This part joins a tilt cylinder to the side of a forklift's mast. Take the cylinder's pin as datum: the mast's flat web begins 145 mm forward of it and runs on to 297 mm. The cylinder pulls toward the rear, 6° off the horizontal, with up to 58 kN. Its clevis has a 30 mm gap whose floor is 54 mm from the pin, and the pin turns in a spring bush 32 mm outside and 25 mm long. The same part carries the end of a cross tie, 76.2 mm deep and 38.1 mm high, which runs from 45 mm forward to 31 mm behind the pin, with its underside 65 mm above it. Sideways, the clevis's middle lies 12.7 mm outside the web's outer face, and the tie ends level with that face. Needed: 200 a year.

One plate can do both jobs if it is as thick as the bush is long, so I take 25.4 mm S355. It floats in the 30 mm clevis with 2.3 mm on each side.

The plate overlaps the web by 137 mm and is 245 mm high. The eye lies near mid-height, so the pull runs almost through the middle of the weld. Behind the 32 mm hole 24 mm of metal remains, and tearing it out means shearing two planes at 58,000 / (2 × 24 × 25.4) = 48 MPa. The edge is 40 mm from the pin, inside the clevis's 54 mm. The upper rear corner stays nearly square and extends 9 mm behind and 12 mm above the cross tie, as a ledge for its weld. The outline is laser cut and the bush's hole drilled.

The model, in OpenSCAD:

```openscad
// Tilt lug, drawn in the truck's coordinates: x runs to the rear and z up.
//
// The cylinder's pin lies along y at x = -15, z = 850, and the web's outer face is at y = 340.

$fn = 96;

INCH = 25.4;
RAIL_IN = 340;
MAST_X = -236;
CHANNEL_W = 152.4;
MAST_FRONT = MAST_X - CHANNEL_W / 2;
OUTER_Y = RAIL_IN;
TILT_EYE = [-15, 850];
TILT_BUSH_OD = 32;
eps = 0.01;

function unit(v) = v / norm(v);
function xy(p) = [p[0], p[1]];

// The centre of the arc that rounds corner p, between its neighbours.
function arc_centre(before, p, after) =
    let (a = unit(xy(before) - xy(p)), b = unit(xy(after) - xy(p)))
    xy(p) + unit(a + b) * p[2] / sin(acos(a * b) / 2);

// A convex face through the points; the third number rounds that corner.
module outline(points) {
    n = len(points);
    hull()
        for (i = [0 : n - 1])
            translate(arc_centre(points[(i + n - 1) % n], points[i], points[(i + 1) % n]))
                circle(r = points[i][2]);
}

// Extrudes a section, drawn in x and z, from start to end along y.
module slab_y(start, end) {
    translate([0, end, 0])
        rotate([90, 0, 0])
            linear_extrude(height = end - start)
                children();
}

x = TILT_EYE[0];
z = TILT_EYE[1];

difference() {
    slab_y(OUTER_Y, OUTER_Y + INCH)
        outline([
            [MAST_FRONT + 15, 720, 10],
            [-120, 720, 40],
            [x + 40, z - 45, 30],
            [x + 40, 965, 8],
            [MAST_FRONT + 15, 965, 10]
        ]);
    slab_y(OUTER_Y - eps, OUTER_Y + INCH + eps)
        translate([x, z])
            circle(d = TILT_BUSH_OD);
}
```
